Rotor that carries three swinging blades under a robotic mower. Heights are measured from the blades' underside, upward.

- Hub above: 40 mm face at 12.5, 14 mm spigot pointing down, three M4 threads on a 29 mm circle.
- Blades: 35 × 18 × 0.7 mm, each on an M4 screw at radius 67.5. The screw's 6 mm shoulder ends at 1.2, against this part. Blades reach 22 mm from the pivot and must be able to fold right back.
- 2,800 rpm, either way; each blade pulls outward with 18 N, and strikes stones.
- Fixed guard above: underside at 16.5 out to radius 74, then falling to 4.8 at radius 94.
- Blade screws are changed several times in the mower's life.
- Wet grass, sap. 100,000 a year.

The hub's face is 11.3 mm above the blades' seats, so the disc is dished: a flat centre, a cone, and a flat ring from radius 50 outward. The dish also keeps the heads of the hub screws above the level of the blades.

I mould it in glass-filled nylon, 2.8 mm thick. It takes stone strikes without staying bent, as a thin sheet-metal disc might, and 18 N per blade is a small load for it.

Threads in plastic wouldn't last through repeated blade changes. Each pivot therefore has a 10 mm boss with a 5 mm hole for a brass M4 insert, 6 mm long.

The radius of 78 mm carries the ring past the pivots and leaves the blade tips free. An upturned lip, 3 mm high, stiffens the edge and stays about 7 mm below the guard.

The model, in CadQuery:

```python
"""Disc."""

import cadquery as cq

CLEAR = 4.5
CUT_WIDTH = 180
BLADE = (35, 18, 0.7)
BLADE_EYE = 13
BLADE_PIVOT = CUT_WIDTH / 2 - (BLADE[0] - BLADE_EYE) - 0.5
DISC_R, DISC_T, DISC_Z, DISH_Z, DISC_PCD = 78, 2.8, 1.2, 9.7, 29
HUB_D = 40
HUB_PILOT = 14


def turned(profile):
    """A body of revolution about z from corners (r, z) or (r, z, radius), anticlockwise."""
    points = [p[:2] for p in profile]
    sketch = cq.Sketch().polygon([*points, points[0]])
    for r, z, radius in (p for p in profile if len(p) == 3):
        corner = cq.selectors.NearestToPointSelector((r, z, 0))
        sketch = sketch.reset().vertices(corner).fillet(radius)
    return cq.Workplane("XZ").placeSketch(sketch.reset()).revolve(360, (0, 0, 0), (0, 1, 0))


HUB_Z0 = DISH_Z + DISC_T


def make_disc():
    flat, rim, top = HUB_D / 2 + 2, 50, DISC_Z + DISC_T
    disc = turned([
        (HUB_PILOT / 2 + 0.1, DISH_Z),
        (flat, DISH_Z, 8),
        (rim, DISC_Z, 8),
        (DISC_R - 0.2, DISC_Z, 1.5),
        (DISC_R, top + 3),
        (DISC_R - 2.2, top + 3),
        (DISC_R - 2.4, top, 0.5),
        (rim + 0.4, top, 6),
        (flat + 0.4, HUB_Z0, 10),
        (HUB_PILOT / 2 + 0.1, HUB_Z0),
    ])
    posts = (
        cq.Workplane("XY", origin=(0, 0, top - 1))
        .polarArray(BLADE_PIVOT, 0, 360, 3)
        .circle(10 / 2)
        .extrude(DISH_Z - top + 1, taper=1)
    )
    pivot_holes = (
        cq.Workplane("XY", origin=(0, 0, DISC_Z - 1))
        .polarArray(BLADE_PIVOT, 0, 360, 3)
        .circle(5 / 2)
        .extrude(7.8)
    )
    screw_holes = (
        cq.Workplane("XY", origin=(0, 0, DISH_Z - 1))
        .polarArray(DISC_PCD / 2, 60, 360, 3)
        .circle(CLEAR / 2)
        .extrude(DISC_T + 2)
    )
    return disc.union(posts).cut(pivot_holes).cut(screw_holes)


result = make_disc()
```
